A rover's pod carries its battery, circuit board and sensors on one deck, which is loaded on the bench and then built into the pod. Five are made a year.

Datum: deck centre, x across, y along.
- Room: 95 mm wide and 416 mm long. The pod's frames come to 15 mm below the deck's underside.
- Supports: four rubber mounts with M4 studs at (±30, ±82).
- Board: M3 screws at (±33, 67) and (±33, -47). Magnetometer: M3 at (-26, -167.5) and (-26, -192.5).
- Battery, 300 g, centred at y = 150. Its holder has M3 screws at x = 33.9, y = 126.7 and 173.3, reached only from above. Opposite them two hooks, 14 mm wide and 4 mm thick, go under the deck, their outer faces at x = -32.4 and their toes 3 mm farther out.
- Spectrometer, 300 g, centred at y = -143. Screws at x = 34.4, y = -108 and -178; hooks at x = -10.9.
- Worst bounce: 4 g.
- No magnetic material in the deck.

The battery hangs 68 mm beyond its nearest mounts. At 4 g that is 12 N × 68 mm = 816 N mm, so the deck needs some depth but little metal.

It is a channel bent from 1.5 mm aluminium 5052-H32, which is not magnetic and bends well. The deck is 86 mm wide and 400 mm long. Lips 11 mm high along both sides point down, where there is room, and leave the top clear. They make it nearly forty times as stiff as a flat sheet, and the bounce stresses it by about 8 MPa.

All holes are cut by laser before bending. Mount holes are 4.5 mm, and board and magnetometer holes 3.4 mm. The holders' screws can be reached only from above, so their four holes are 4.25 mm, for M3 clinch nuts pressed in from below. The nuts are austenitic stainless steel, since the common carbon steel ones are magnetic. The nuts' shanks measure up to 4.22 mm, so a 4.2 mm hole would be up to 0.02 mm too small to let them in. The tolerance on the 4.25 mm is +0.08 and -0.

Four slots of 9.5 × 15 mm let the holders' hooks through. Each slot's outer edge then lies over the hook's toe.

CAD program (FreeCAD, mm):

```python
"""Tray. A channel with its lips down; z = 0 is the underside of its deck."""

import math
import FreeCAD as App
import Part
from FreeCAD import Vector

M3_CLEAR = 3.4
M4_CLEAR = 4.5
MOUNT_X = 30
MOUNT_Y = 82
TRAY_W, TRAY_L, TRAY_T, TRAY_LIP, TRAY_BEND = 86, 400, 1.5, 11, 1.5
BOARD_Y = 10
BOARD_HOLES = (66, 114)
BATTERY, BATTERY_AT = (56, 70, 37), (0, 150)  # six 18650 cells
SPECTROMETER, SPECTROMETER_AT = (35, 105, 35), (11, -143)
SADDLE_WALL = 2
SADDLE_PLAY = 0.4
LUG_OUT = 3.5
HOOK_T = 4
HOOK_SLOT, HOOK_PLAY = (9.5, 15), 0.3  # in the tray; between its left edge and the leg
CLINCH_HOLE = 4.25  # +0.08, -0; the nuts' shanks measure up to 4.22
COMPASS_AT = (-26, -180)
COMPASS_HOLES = 25


def saddle_side(size, x):
    """The places of a saddle's two lugs or hooks, x outside its right (+) or left (-) wall."""
    return [(math.copysign(size[0] / 2 + SADDLE_PLAY + SADDLE_WALL, x) + x, s * size[1] / 3) for s in (-1, 1)]


def saddle_screws(size):
    return saddle_side(size, LUG_OUT)


def saddle_hooks(size):
    """The outer faces of the hooks' legs, about which the saddle swings."""
    return saddle_side(size, SADDLE_WALL - HOOK_T)


MOUNTS = [(sx * MOUNT_X, sy * MOUNT_Y) for sy in (-1, 1) for sx in (-1, 1)]
BOARD_POSTS = [(sx * BOARD_HOLES[0] / 2, sy * BOARD_HOLES[1] / 2) for sy in (-1, 1) for sx in (-1, 1)]
POSTS = [(x, BOARD_Y + y) for x, y in BOARD_POSTS] + [(COMPASS_AT[0], COMPASS_AT[1] + s * COMPASS_HOLES / 2) for s in (-1, 1)]
SADDLE_SCREWS, SADDLE_HOOKS = ([(at[0] + x, at[1] + y) for size, at in ((BATTERY, BATTERY_AT), (SPECTROMETER, SPECTROMETER_AT)) for x, y in places(size)]
                               for places in (saddle_screws, saddle_hooks))
TRAY_HOLES = [(*p, M4_CLEAR) for p in MOUNTS] + [(*p, M3_CLEAR) for p in POSTS] + [(*p, CLINCH_HOLE) for p in SADDLE_SCREWS]


def hook_slots():
    """In the tray's deck. Each lets a hook's toe through, and its left edge then lies over the toe."""
    slots = []
    for x, y in SADDLE_HOOKS:
        slot = Part.makeBox(*HOOK_SLOT, TRAY_T, Vector(x - HOOK_PLAY, y - HOOK_SLOT[1] / 2, 0))
        corners = [e for e in slot.Edges if e.BoundBox.ZLength > TRAY_T / 2]
        slots.append(slot.makeFillet(TRAY_T / 2, corners))
    return slots


def block(width, height, radius):
    """A bar as long as the tray, up from the lips' ends, with its two long top edges rounded."""
    bottom = TRAY_T - TRAY_LIP
    bar = Part.makeBox(width, TRAY_L, height, Vector(-width / 2, -TRAY_L / 2, bottom))
    bends = [e for e in bar.Edges if e.BoundBox.YLength > TRAY_L / 2 and e.CenterOfMass.z > bottom + height / 2]
    return bar.makeFillet(radius, bends)


tray = block(TRAY_W, TRAY_LIP, TRAY_BEND + TRAY_T).cut(block(TRAY_W - 2 * TRAY_T, TRAY_LIP - TRAY_T, TRAY_BEND))
holes = [Part.makeCylinder(d / 2, TRAY_T, Vector(x, y, 0)) for x, y, d in TRAY_HOLES]
tray = tray.cut(holes + hook_slots())

result = tray
Part.show(result)
```
